To the left of a machine's stone bed is a narrow ledge that holds an instrument tray. Design the ledge's top. The datum is the tray's centre, on the top surface; x runs towards the bed.

- The bed's edge is at x = 95 mm and must not be touched.
- The side wall's outer face is at x = -95, and a rear wall stands 260 mm behind the datum. The top is welded to both.
- The front skin is 1.5 mm thick, with its face 210 mm ahead and its upper edge 1.5 mm below the surface. It ends at x = 91 and turns into the side wall with an 8 mm outer radius.
- The tray is 80 x 285 mm, with M3 screws at x = ±33, y = ±135. Regulators and gauges hang through it, within 107 mm ahead and 113 mm behind. Their largest nuts are 53 mm across corners.
- A hand may press 150 N on the edge beside the bed.

Yearly need: 200.

Since the top is welded to sheet walls, I make it from 1.5 mm DC01, laser-cut and bent once. A 56 x 250 mm window lets the 53 mm nuts through and still leaves the tray a rim to lie on. Four holes take clinch nuts for its M3 screws, as the sheet is too thin for good threads.

The edge beside the bed has no wall under it, so it gets a 26 mm lip bent down. If the lip and 30 mm of the top act as a simple beam 470 mm long, 150 N in the middle gives about 65 MPa. The lip's face is at x = 91, 4 mm from the stone.

At the front the lip is cut back 2 mm, to clear the front skin by 0.5 mm. The outer front corner has the same 8 mm radius as the skin below it.

The model, in FreeCAD:

```python
"""Left console."""

import math

import FreeCAD as App
import Part
from FreeCAD import Vector

CLINCH_HOLE = 4.2
HALF = 690
CORNER = 8
WALL_Y = 470
SHEET, BEND, GAP = 1.5, 1.5, 1
FOLD = SHEET + BEND
SLOT_HALF = 504
CONSOLE_X, CONSOLE_Y = 595, 210
CONSOLE_WINDOW = (56, 250)
CONSOLE_SCREWS = ((-33, 33), (-135, 135))
CONSOLE_LIP = 26

inner, outer = CONSOLE_X - SLOT_HALF - FOLD, CONSOLE_X - HALF


def point(x, z):
    """A point of the sheet's section at the front end."""
    return Vector(x, -CONSOLE_Y, z)


def bend(radius):
    """A quarter turn from the plate down into the lip."""
    middle = radius * math.sqrt(0.5)
    return Part.Arc(
        point(inner, radius - FOLD),
        point(inner + middle, middle - FOLD),
        point(inner + radius, -FOLD),
    ).toShape()


# Plate and lip, bent from one sheet
section = Part.Wire([
    Part.makeLine(point(outer, 0), point(inner, 0)),
    bend(FOLD),
    Part.makeLine(point(inner + FOLD, -FOLD), point(inner + FOLD, -CONSOLE_LIP)),
    Part.makeLine(point(inner + FOLD, -CONSOLE_LIP), point(inner + BEND, -CONSOLE_LIP)),
    Part.makeLine(point(inner + BEND, -CONSOLE_LIP), point(inner + BEND, -FOLD)),
    bend(BEND),
    Part.makeLine(point(inner, -SHEET), point(outer, -SHEET)),
    Part.makeLine(point(outer, -SHEET), point(outer, 0)),
])
top = Part.Face(section).extrude(Vector(0, WALL_Y, 0))

# Rounded front corner
corner = [
    e for e in top.Edges
    if abs(e.CenterOfMass.x - outer) < 0.01 and abs(e.CenterOfMass.y + CONSOLE_Y) < 0.01
]
top = top.makeFillet(CORNER, corner)

# Window
width, length = CONSOLE_WINDOW
window = Part.makeBox(width, length, 3 * SHEET, Vector(-width / 2, -length / 2, -2 * SHEET))
window = window.makeFillet(4, [e for e in window.Edges if e.BoundBox.ZLength > SHEET])

# Clearance at the front end of the bend
notch = Part.makeBox(
    BEND + FOLD, SHEET + GAP / 2, CONSOLE_LIP,
    Vector(inner - BEND, -CONSOLE_Y, -CONSOLE_LIP),
)

# Screw holes
holes = [
    Part.makeCylinder(CLINCH_HOLE / 2, 3 * SHEET, Vector(x, y, -2 * SHEET))
    for x in CONSOLE_SCREWS[0]
    for y in CONSOLE_SCREWS[1]
]

for tool in [window, notch] + holes:
    top = top.cut(tool)

result = top.removeSplitter()
Part.show(result)
```
